- Opens and closes the return passage of a hand-pumped jack, so that a load can be lowered. Depths count inwards from the front edge of its steel base.
- Bore in the base: 13 mm to a depth of 7, 12 mm to 16, thread M10 x 1 from 16 to 27, then a round seat edge of 4.5 mm at 33.4.
- Oil behind the seat reaches 27.4 MPa. In front of it there is only tank pressure, which must not leak out.
- A 4 mm pin crosses the bore at a depth of 4.5, its centre 6.7 mm beside the axis. It is fitted last and must keep the stem from coming out.
- Fully open within 3 turns.
- A plastic knob is moulded over the outer 22 mm, starting about 32 mm in front of the edge.
- 1,200 a year.

Shut, the oil pushes on the 4.5 mm seat with 15.9 mm² x 27.4 MPa = 436 N, which the 8 mm of M10 x 1 thread holds easily. I use C45, harder than a plain structural steel seat, so the edge beds to the cone.

The cone has 60° included and is 7 mm at its root. It is turned with the thread and the gland in one chucking, to keep them on one axis.

The gland is 11.95 mm in diameter, with a groove for an O-ring of 1.5 mm cord. Outside it, a 9 mm neck passes the pin with 0.2 mm to spare. On opening, the gland's end meets the pin after 2.65 mm, or 2.65 turns, while the ring is still in the 12 mm bore. On closing, the neck leaves 1.2 mm, but the gland's inner end meets the 118° cone that the drill leaves at the foot of the 12 mm bore first, after 0.8 mm. So 0.8 mm is left for wear of the seat.

The 11.5 mm shank is knurled where the knob grips it. Total length is 90 mm.

The model, in OpenSCAD:

```openscad
// Release stem. z runs outwards from the needle's tip, which lies 35.5 mm inside the base's front edge when shut.

$fn = 96;

STEM_THREAD_D = 10;
SQUEEZED = 0.8;
SHANK_D = 11.5;
STEM_L = 90;
NEEDLE_D = 7;
NEEDLE_TIP = 2;
NEEDLE_ANGLE = 30;
STEM_THREAD = [10, 18];
STEM_RELIEF_D = 8.4;
STEM_D = 12;
STEM_PLAY = 0.05;
GLAND_Z = 20;
GLAND_END = 26.5;
STEM_CORD = 1.5;
STEM_GROOVE_Z = 22;
STEM_GROOVE_W = 2;
NECK_D = 9;
NECK_END = 34;
NEEDLE_L = (NEEDLE_D - NEEDLE_TIP) / 2 / tan(NEEDLE_ANGLE);
STEM_R = (STEM_D - STEM_PLAY) / 2;

// A turned piece, from its outline as [radius, height].
module turned(points) {
    rotate_extrude() polygon(points);
}

STEM_GROOVE_D = STEM_D - 2 * SQUEEZED * STEM_CORD;
STEM_NOSE = [
    [NEEDLE_TIP / 2, 0],
    [NEEDLE_D / 2, NEEDLE_L],
    [NEEDLE_D / 2, STEM_THREAD[0] - 1.5],
    [STEM_THREAD_D / 2, STEM_THREAD[0]],
    [STEM_THREAD_D / 2, STEM_THREAD[1]],
    [STEM_RELIEF_D / 2, STEM_THREAD[1]],
    [STEM_RELIEF_D / 2, GLAND_Z],
    [STEM_R - 0.5, GLAND_Z],
    [STEM_R, GLAND_Z + 0.5]
];
STEM_GROOVE = [
    [STEM_R, STEM_GROOVE_Z],
    [STEM_GROOVE_D / 2, STEM_GROOVE_Z],
    [STEM_GROOVE_D / 2, STEM_GROOVE_Z + STEM_GROOVE_W],
    [STEM_R, STEM_GROOVE_Z + STEM_GROOVE_W]
];
STEM_NECK = [
    [STEM_R, GLAND_END],
    [NECK_D / 2, GLAND_END],
    [NECK_D / 2, NECK_END]
];
STEM_SHANK = [
    [SHANK_D / 2, NECK_END],
    [SHANK_D / 2, STEM_L - 1],
    [SHANK_D / 2 - 1, STEM_L]
];

module stem() {
    turned(concat([[0, 0]], STEM_NOSE, STEM_GROOVE, STEM_NECK, STEM_SHANK, [[0, STEM_L]]));
}

stem();
```
